Each end of the robot has a horizontal slot through which a laser scanner looks out. I need the ledge that closes the slot from below and carries the scanner.

Origin at the machine's middle, x toward the end. The ledge rests on four M6 posts at (552, ±120) and (552, ±370). The scanner weighs 0.55 kg and is held by two M4 screws at (670, ±47), put in from above. The slot begins at x = 540. At this level the shell's inner wall is an arc of 994 mm radius with its tip at x = 719. Its sides are at y = ±424 and its corners have a 144 mm radius. The shell is lowered over the ledge afterwards, so don't touch it.

People will see this surface. 600 a year, indoors.

A ledge with a light load and a curved edge is a flat laser-cut blank, with no bends to set up. I use 1.5 mm DC01, powder coated because it shows.

The outline follows the shell's inner wall with a 1 mm gap, so the shell drops past it and little light shows through. The back edge is at x = 535, just behind the start of the slot.

Four 6.6 mm holes fit the posts. The scanner's two holes are 5.4 mm and take M4 clinch nuts, so its screws go in from above with nothing to hold underneath.

The scanner hangs 118 mm in front of the posts. Counting only the 240 mm strip between the inner two, its 5.4 N bends the sheet by about 0.2 mm, and the strip's own 4.5 N adds about 0.1 mm at the scanner. Together that is 0.3 mm, small enough to do without a flange.

CAD program (CadQuery, mm):

```python
"""Slot floor."""

import math
import cadquery as cq

FREE = {3: 3.4, 4: 4.5, 5: 5.5, 6: 6.6, 8: 9, 10: 11, 12: 13.5}
CLINCH_HOLE = 5.4
BASE_L = 1450
BASE_W = 860
GROUND_GAP = 30
END_R = 1000
CORNER_R = 150
DRAFT = 2
SHELL_T = 3
COVER_T = 1.5
SLOT_X, SLOT_Z = 540, (114, 186)  # the scanners look out here
LEDGE_POSTS = [(552, -370), (552, 370), (552, -120), (552, 120)]
SCANNER_X, SCANNER_SCREWS = 670, [(0, -47), (0, 47)]


def shifted(points, x, y):
    return [(u + x, v + y) for u, v in points]


END_CENTRE = BASE_L / 2 - END_R


def lean(z):
    """How far the drafted skin has drawn in at this height."""
    return (z - GROUND_GAP) * math.tan(math.radians(DRAFT))


def end_plate(inset, thickness):
    r = END_R - inset
    half_w = BASE_W / 2 - inset
    corner_x = END_CENTRE + math.sqrt(r**2 - half_w**2)
    return (
        cq.Workplane("XY")
        .moveTo(0, -half_w)
        .lineTo(corner_x, -half_w)
        .threePointArc((END_CENTRE + r, 0), (corner_x, half_w))
        .lineTo(0, half_w)
        .close()
        .extrude(thickness)
        .edges("|Z")
        .edges(">X")
        .fillet(CORNER_R - inset)
    )


back = cq.Workplane("XY").box(
    SLOT_X - 5, 2 * BASE_W, COVER_T, centered=(False, True, False)
)

ledge = (
    end_plate(SHELL_T + lean(SLOT_Z[0]) + 1, COVER_T)
    .cut(back)
    .faces(">Z")
    .workplane(origin=(0, 0, 0))
    .pushPoints(LEDGE_POSTS)
    .hole(FREE[6])
    .faces(">Z")
    .workplane(origin=(0, 0, 0))
    .pushPoints(shifted(SCANNER_SCREWS, SCANNER_X, 0))
    .hole(CLINCH_HOLE)
)

result = ledge
```
